Datum: the head's tilt axis, along y; z up, mm.

- Carries and turns a toy robot's head, 100 g, centre at z 48.
- Body bearing: 7.4 bore, z −21 to −12.7, split so that the post is laid in from behind. It must hold the post when the toy is lifted by its head or stood on it.
- Turn: ±38°. A flat body face 3.9 in front of the turning axis may serve as the stop.
- Drive: a slider slot, 2.8 wide, 6.75 behind the axis, just under z −8.5.
- Head collar: tilts ±10° in two 4.45 bores that start at y ±8.15. Its stop ribs reach down to z 4.8, at x ±11.3 to ±13.
- Centring spring: 5 across, 10.3 free, lying along x at z 7.4. The collar holds it between faces 10 apart.
- Load: 30 N sideways anywhere on the head, up to its crown at z 93.5.
- 100,000 a year, indoors.

The worst section is at the top of the bearing, 106 mm below the crown: 30 × 106 = 3,180 N mm. A 7.2 mm post with a 3.3 mm bore has 35 mm³, so the stress is 91 MPa. That calls for glass-filled nylon, and for a test on first samples. The lugs meet the post at this very section, where a sharp corner would raise the stress further and this nylon would crack from it. The corners over the lugs, 2 mm higher, still see 30 × 104 / 41.6 = 75 MPa; those at the lever and under the side arms and the trunnions' bar see little less. So all these corners have a 0.5 mm radius. Even that leaves a peak of nearly twice the plain stress under the lugs, as in a shouldered shaft, so the test must put the full 30 N on the crown. The designers of the bearing's two halves are asked for a 0.5 mm chamfer round its upper mouth: without it, the post would ride up on the radius under its lugs by more than its end play of 0.15 mm. The bore also keeps the post's wall near 2 mm. Beyond the post, the 4.6 × 5.4 mm bar that bears the trunnions and the 3.8 mm side arms are solid and cool last, so first samples should be cut open there to look for voids.

Lugs above the bearing carry the head, or the body when the toy is upside down. Wings below it hold the post in. Their front edges meet the flat body face at 40° and stop the turn.

A short lever with a 2.6 mm pin reaches back into the slider's slot.

Two 4.4 mm trunnions carry the collar. Side arms with sloping tops meet the collar's ribs at 10°. Above them a fork 10 mm wide inside holds the spring. The spring is 0.3 mm longer when free, so it is always pressed and centres the head without play.

The part in FreeCAD (millimetres):

```python
"""Neck post. About the tilt axis. The wings under its journal hold it down, and meet the flat body face to stop its turn."""

import math
import FreeCAD as App
import Part
from FreeCAD import Vector

DRAFT = 0.7
END_PLAY = 0.15
LEAD = 0.3  # lead-in at the mouth of a close fit
ROOT_R = 0.5  # where limbs meet the post: glass-filled nylon cracks from sharp corners
NECK_Y, NECK_Z, NECK_TILT = -3.5, 126, 10
FRAME_Y0 = 0.4
NECK_LEVER = 6.75
NECK_STOP = 40
LEVER_PIN = 2.6
JOURNAL_D, JOURNAL_Z, POST_D, POST_BORE = 7.2, (105, 113.3), 7.6, 3.2
CROSS_D, TRUNNION_D, TRUNNION_Y = 5.4, 4.4, (8, 11.5)
NECK_LEVER_Z = (117.5, 119.5)
WINDOW_L = 10
WINDOW_Z = 7.4
NECK_SPRING_OD = 5
Y = Vector(0, 1, 0)
Z = Vector(0, 0, 1)
SLOPE = math.tan(math.radians(DRAFT))


def sin(angle):
    return math.sin(math.radians(angle))


def cos(angle):
    return math.cos(math.radians(angle))


def bore(mouth, floor, d):
    """A cored hole, d across at its floor and drafted toward its mouth."""
    way = mouth - floor
    return Part.makeCone(d / 2, d / 2 + SLOPE * way.Length, way.Length, floor, way)


def peg(root, way, length, d):
    """A dowel with a chamfered tip."""
    body = turned([(0, 0), (d / 2, 0), (d / 2, length - LEAD), (d / 2 - LEAD, length), (0, length)])
    return body.transformed(App.Placement(root, App.Rotation(Z, way)).toMatrix())


def outline(points):
    """A closed polygon."""
    return Part.makePolygon(points + points[:1])


def turned(profile):
    """A body turned about z from (radius, z) corners."""
    return Part.Face(outline([Vector(r, 0, z) for r, z in profile])).revolve(Vector(0, 0, 0), Z, 360)


def across(y, way=1):
    """The plane at y, drawn on in x and z; what is raised from it grows toward way."""
    return lambda u, v, h=0: Vector(u, y + way * h, v)


def level(z, way=1):
    return lambda u, v, h=0: Vector(u, v, z + way * h)


def beside(x, way=1):
    return lambda u, v, h=0: Vector(x + way * h, u, v)


def inset(points, by):
    """A polygon with every side moved inward."""
    turn = math.copysign(1, sum(a[0] * b[1] - a[1] * b[0] for a, b in zip(points, points[1:] + points[:1])))
    out = []
    for a, b, c in zip(points[-1:] + points[:-1], points, points[1:] + points[:1]):
        p, q = (Vector(s[1] - t[1], t[0] - s[0], 0).normalize() * turn for s, t in ((a, b), (b, c)))
        move = (p + q) * (by / (1 + p.dot(q)))
        out.append((b[0] + move.x, b[1] + move.y))
    return out


def raised(plane, points, height, slope=SLOPE):
    """A polygon raised from a plane, with draft."""
    foot = outline([plane(*p) for p in points])
    if not slope:
        return Part.Face(foot).extrude(plane(0, 0, height) - plane(0, 0))
    top = outline([plane(*p, height) for p in inset(points, slope * height)])
    return Part.makeLoft([foot, top], True, True)


def oblong(u0, u1, v0, v1):
    return [(u0, v0), (u1, v0), (u1, v1), (u0, v1)]


def both_sides(half):
    return half + [(-u, v) for u, v in half[::-1] if u]


def roots(low, high, r0, r1):
    """A disc that rounds the corners between the post, of radius r0 below and r1 above, and a limb with faces at low and high. Its rim dips a hair into both."""
    corner = lambda r, z, way: [Vector(r + ROOT_R * (1 - cos(a)), 0, z + way * ROOT_R * (1 - sin(a))) for a in (0, 45, 90)]
    under, over = corner(r0 - 0.01, low + 0.02, -1), corner(r1 - 0.01, high - 0.02, 1)[::-1]
    start, end = Vector(0, 0, under[0].z), Vector(0, 0, over[2].z)
    curves = [Part.LineSegment(start, under[0]), Part.Arc(*under), Part.LineSegment(under[2], over[0]),
              Part.Arc(*over), Part.LineSegment(over[2], end), Part.LineSegment(end, start)]
    disc = Part.Face(Part.Wire([c.toShape() for c in curves])).revolve(Vector(0, 0, 0), Z, 360)
    return disc.rotated(Vector(0, 0, 0), Z, 45)  # turned so that its seam lies between the limbs


FORK_W, FORK_T, FORK_TOP = 1.8, 2, WINDOW_Z + NECK_SPRING_OD / 2 + 0.5
TILT_STOP_X, TILT_STOP_Z = 13, 4.8  # ribs in the collar come down on the arms of the neck post
FORK_FOOT = WINDOW_Z - NECK_SPRING_OD / 2 - 0.3
WINGS_T, WINGS_X = 2.5, 8.1

z0, z1, z2, z3 = (z - NECK_Z for z in (*JOURNAL_Z, *NECK_LEVER_Z))
r, j, w, t, foot, room = POST_D / 2, JOURNAL_D / 2, WINDOW_L / 2, FORK_T / 2, z0 - END_PLAY - WINGS_T, FRAME_Y0 - NECK_Y
prow = lambda x: (x, (room - x * sin(NECK_STOP)) / cos(NECK_STOP))
wings = both_sides([(WINGS_X, 0.1 - r), prow(WINGS_X), prow(room * sin(NECK_STOP) + 0.3), (1.2, j - 0.05)])
stop = lambda x: (x, (TILT_STOP_Z - x * sin(NECK_TILT)) / cos(NECK_TILT))
arms = both_sides([(r + ROOT_R + 0.1, -3.6), (TILT_STOP_X + 0.6, -0.4), stop(TILT_STOP_X + 0.6), stop(r - 0.8)])
fork = both_sides([(w + FORK_W, 0), (w + FORK_W, FORK_TOP - 0.9), (w + 0.7, FORK_TOP), (w + 0.05, FORK_TOP), (w, FORK_FOOT)])
lever = [(-2.8, -1), (-1.7, -NECK_LEVER - 0.8), (0, -NECK_LEVER - 1.9), (1.7, -NECK_LEVER - 0.8), (2.8, -1)]
sideways = lambda y0, y1, low, high, reach: [raised(beside(0, s), oblong(y0, y1, low, high), reach, 0.01) for s in (1, -1)]

neck = turned([(0, foot), (j, foot), (j, z1 + 0.2), (r, z1 + 1.5), (r, 2.8), (0, 2.8)])
neck = neck.fuse([half.common(raised(level(foot), wings, WINGS_T, 0)) for half in sideways(0.2 - r, r, foot - 1, z0, 9)])
neck = neck.fuse(sideways(-1.8, 1.8, z1 - 0.03, z1 + 2, 5.4))  # thrust lugs
neck = neck.fuse([half.common(raised(across(-3), arms, 6, 0)) for half in sideways(-1.9, 1.9, -5, 6, 15)])
neck = neck.fuse([half.common(raised(across(-2), fork, 4, 0)) for half in sideways(-t, t, -1, FORK_TOP + 1, 8)])
neck = neck.fuse(sideways(-TRUNNION_Y[0], TRUNNION_Y[0], -CROSS_D / 2, CROSS_D / 2, 2.3))  # the trunnions' bar, flat below for its round root
neck = neck.fuse([peg(Vector(0, 0, 0), Y * s, TRUNNION_Y[1], TRUNNION_D) for s in (1, -1)])
neck = neck.fuse(raised(level(z2), lever, z3 - z2, 0))
neck = neck.fuse(peg(Vector(0, -NECK_LEVER, z2), Z * -1, 2.8, LEVER_PIN))
# Round roots of the lugs, the lever, the side arms and the bar, each a hair narrower than its limb
neck = neck.fuse([half.common(roots(z1, z1 + 1.97, j, r)) for half in sideways(-1.78, 1.78, z1 - 1, z1 + 3, 5)])
neck = neck.fuse(raised(level(z2 - 1), inset(lever, 0.02), 4, 0).common(roots(z2, z3, r, r)))
neck = neck.fuse([half.common(roots(-3.6, 0, r, r)) for half in sideways(-1.88, 1.88, -5, 1, 5)])
neck = neck.fuse([half.common(roots(0.01 - CROSS_D / 2, 0, r, r)) for half in sideways(-5, 5, -5, 1, 2.28)])
neck = neck.cut(bore(Vector(0, 0, foot), Vector(0, 0, 1), POST_BORE - 0.2))

result = neck.removeSplitter()
Part.show(result)
```
